Two of these hold a battery down on the floor of a vehicle that drives over ruts.

- Battery: 8.6 kg, 230 mm wide, 130 mm high and 170 mm long, in a plastic case that mustn't be dented.
- Separate stops keep it from sliding lengthwise. Sideways and upward it is up to these.
- M6 studs stand 14 mm up from the floor, 131 mm to each side of the battery's middle.
- A foam pad, 6 mm thick, lies on top of the battery, and should be squeezed by about a third.
- Jolts up to 3 g.
- One person changes the battery from above with a spanner.
- 100 a year.

A webbing strap would stretch and need a buckle. I use a steel hat that is screwed down flat, so the pad is always squeezed by the same amount whoever tightens it.

It is a strip of 2 mm S235, 25 mm wide, laser cut, bent four times and zinc plated. Inside it is 232 mm wide, 1 mm more than the battery on each side, so the legs also hold it sideways. It is 134 mm high, which squeezes the 6 mm pad to 4 mm.

The feet are 24 mm long with 6.6 mm holes over the studs. There is room for a nut beside the bend, and two nuts free a strap.

At 3 g the battery pulls with 8.6 × 9.81 × 3 = 253 N, or 63 N for each of four legs. The foot's bend, 14 mm from the stud, then sees 63 × 14 / 16.7 = 53 MPa. The top has more to bear: half the pull, 127 N, is spread over its 232 mm. With free ends it would see 127 × 232 / 8 / 16.7 = 221 MPa; the legs are bent from the same strip and hold its ends, which takes off about half. S235 yields at 235 MPa, so both hold.

The part in build123d (millimetres):

```python
"""Battery strap. The underside of its top lies on z = 0, and the floor under its feet at z = -134."""

import math
from functools import cache
from build123d import *

CLEAR = {2: 2.4, 2.5: 2.9, 3: 3.4, 4: 4.5, 5: 5.5, 6: 6.6, 8: 9, 10: 11, 12: 13.5}  # ISO 273, medium
SHEET = 2
K_FACTOR = 0.38
BATTERY_AT, BATTERY, STRAP_PITCH, STRAP_WIDTH, STRAP_FOOT, STRAP_PAD, PAD_SQUEEZE = (-285, 0), (170, 230, 130), 100, 25, 24, 6, 2


def allowance(angle):
    """The length of blank that a bend takes."""
    return math.radians(abs(angle)) * (1 + K_FACTOR) * SHEET


def setback(angle):
    """From the sharp corner of the blank's underside to where the bend begins."""
    return (2 if angle > 0 else 1) * SHEET * math.tan(math.radians(abs(angle)) / 2)


def deduction(angle):
    return 2 * setback(angle) - allowance(angle)


def folded(blank, bends):
    """Sheet with sketched bends (from, to, angle), the outermost first: what lies left of a line folds up by its angle."""
    part = extrude(blank, SHEET, dir=(0, 0, 1), mode=Mode.PRIVATE)
    for start, end, angle in bends:
        along = Vector(end) - Vector(start)
        left = Vector(0, 0, 1).cross(along).normalized()
        begin = Plane(Vector(end) - left * allowance(angle) / 2, x_dir=-along, z_dir=left)
        hinge = Axis(begin.origin + (0, 0, 2 * SHEET if angle > 0 else -SHEET), along if angle > 0 else -along)
        with BuildPart(mode=Mode.PRIVATE) as bent:
            add(part.split(begin, Keep.BOTTOM))
            with BuildSketch(begin):
                Rectangle(along.length, SHEET, align=Align.MIN)
            revolve(axis=hinge, revolution_arc=abs(angle))
            add(part.split(begin.offset(allowance(angle)), Keep.TOP).translate(-left * allowance(angle)).rotate(hinge, abs(angle)))
        part = bent.part
    return part


def grid(x_pitch, y_pitch):
    """The four corners of a hole pattern."""
    return [(i * x_pitch / 2, j * y_pitch / 2) for i in (-1, 1) for j in (-1, 1)]


def about(middle, points):
    return [(middle[0] + x, middle[1] + y) for x, y in points]


STRAP_SCREWS = about(BATTERY_AT, grid(STRAP_PITCH, BATTERY[1] + 2 * SHEET + STRAP_FOOT + 4))


def strap_blank():
    """A hat over the battery: screwed down to the floor, it squeezes the foam pad by a third."""
    half = BATTERY[1] / 2 + 1
    shoulder = half - deduction(-90) / 2
    heel = shoulder + BATTERY[2] + STRAP_PAD - PAD_SQUEEZE - (deduction(-90) + deduction(90)) / 2
    toe = heel + STRAP_FOOT + SHEET - deduction(90) / 2
    with BuildSketch() as blank:
        RectangleRounded(STRAP_WIDTH, 2 * toe, 3)
        with GridLocations(1, 2 * (toe - (half + SHEET + STRAP_FOOT - STRAP_SCREWS[1][1])), 1, 2):
            Circle(CLEAR[6] / 2, mode=Mode.SUBTRACT)
    return blank.sketch, [((-side * STRAP_WIDTH / 2, side * y), (side * STRAP_WIDTH / 2, side * y), angle) for y, angle in ((heel, 90), (shoulder, -90)) for side in (-1, 1)]


@cache
def make_battery_strap():
    return folded(*strap_blank())


result = make_battery_strap()
```
